On the deck of a pipe crawler sit a radio unit, plugs and leads that need cover from knocks and drips. They are sealed themselves. The datum is the middle of four M4 deck threads at (±59.5, ±39); heights are from the deck.

1. Under the cover: a radio 56 mm wide and 28 mm high, with leads over it up to 33 mm, and a handle stop with its top at 36.5 mm.
2. Leads to the camera leave at the front, so that end stays open.
3. A button holder fits the rear end. It is 57 mm wide where it reaches inside, its top bears under the roof at 37.5 mm, and its two M4 inserts are 78 mm behind the datum, ±22.5. Its outer body begins at 84 mm. Each screw may pull the roof down with 48 N.
4. A lifting handle swings over the cover. Its axis is 4.5 mm behind the datum and 18 mm high, and its crossbar's inner face runs at 95 mm radius.
5. The deck is flat to 47.5 mm each side.
6. Yearly need: 200.

Everything inside is sealed, so the cover needs no gasket and can be a plain tunnel. I cut it by laser from 1.5 mm 5052-H32 and bend it to a hat section, feet first and then walls. It is anodised grey.

It is 63 mm wide outside. That leaves 2 mm at each side of the radio and 1.5 mm beside the button holder. At 39 mm high its roof bears on the holder and clears the handle stop by 1 mm. The feet reach 45.5 mm and stay on the flat deck.

The length is 168 mm. The rear edge meets the holder's body, and the front upper corner lies √(88.5² + 21²) = 91 mm from the handle's axis, 4 mm inside its sweep.

A holder screw pulls 8 mm from the wall and only 6 mm from the roof's rear edge. Spread at 45°, its pull loads about 6 + 8 = 14 mm of roof, and that is 48 x 8.25 / (14 x 1.5² / 6) = 75 MPa. The sheet yields at about 190 MPa, so it holds.

The roof's two holes are repeated at the front, so the cover fits either way round.

CAD program (CadQuery, mm):

```python
"""Top housing."""

import cadquery as cq

CLEAR = {2.5: 2.9, 3: 3.4, 4: 4.5, 5: 5.5, 6: 6.6}  # ISO 273 clearance holes
SHEET_T = 1.5
FOOT_R = 7
HOUSING_L = 168
HOUSING_W = 63
HOUSING_H = 39
HOUSING_FOOT_Y = 45.5
HOUSING_BEND_R = 2
HOUSING_SCREW_DX, HOUSING_SCREW_Y, HOUSING_TOP_DX, HOUSING_TOP_Y = 59.5, 39, 78, 22.5


def mirrored(half):
    """A symmetric run of points from its half at positive x."""
    return [(-x, y) for x, y in reversed(half)] + list(half)


def hat(wall, height, foot, thickness):
    """The sharp outline of a hat section standing on its feet; wall and height are outside sizes."""
    return mirrored([
        (wall, height),
        (wall, thickness),
        (foot, thickness),
        (foot, 0),
        (wall - thickness, 0),
        (wall - thickness, height - thickness),
    ])


TOP_HOUSING = hat(HOUSING_W / 2, HOUSING_H, HOUSING_FOOT_Y, SHEET_T)

housing = (
    cq.Workplane("YZ")
    .polyline(TOP_HOUSING)
    .close()
    .extrude(HOUSING_L / 2, both=True)
    # insides, then outsides of the bends
    .edges("|X and (not (<Z or >Z or <Y or >Y))")
    .fillet(HOUSING_BEND_R)
    .edges("|X and (<Z or >Z) and (not (<Y or >Y))")
    .fillet(HOUSING_BEND_R + SHEET_T)
    # corners of the feet
    .edges("|Z and (<Y or >Y)")
    .fillet(FOOT_R)
)

housing = (
    housing.faces(">Z")
    .workplane(origin=(0, 0, 0))
    .rarray(2 * HOUSING_SCREW_DX, 2 * HOUSING_SCREW_Y, 2, 2)
    .hole(CLEAR[4])
    .faces(">Z")
    .workplane(origin=(0, 0, 0))
    .rarray(2 * HOUSING_TOP_DX, 2 * HOUSING_TOP_Y, 2, 2)
    .hole(CLEAR[4])
)

result = housing
```
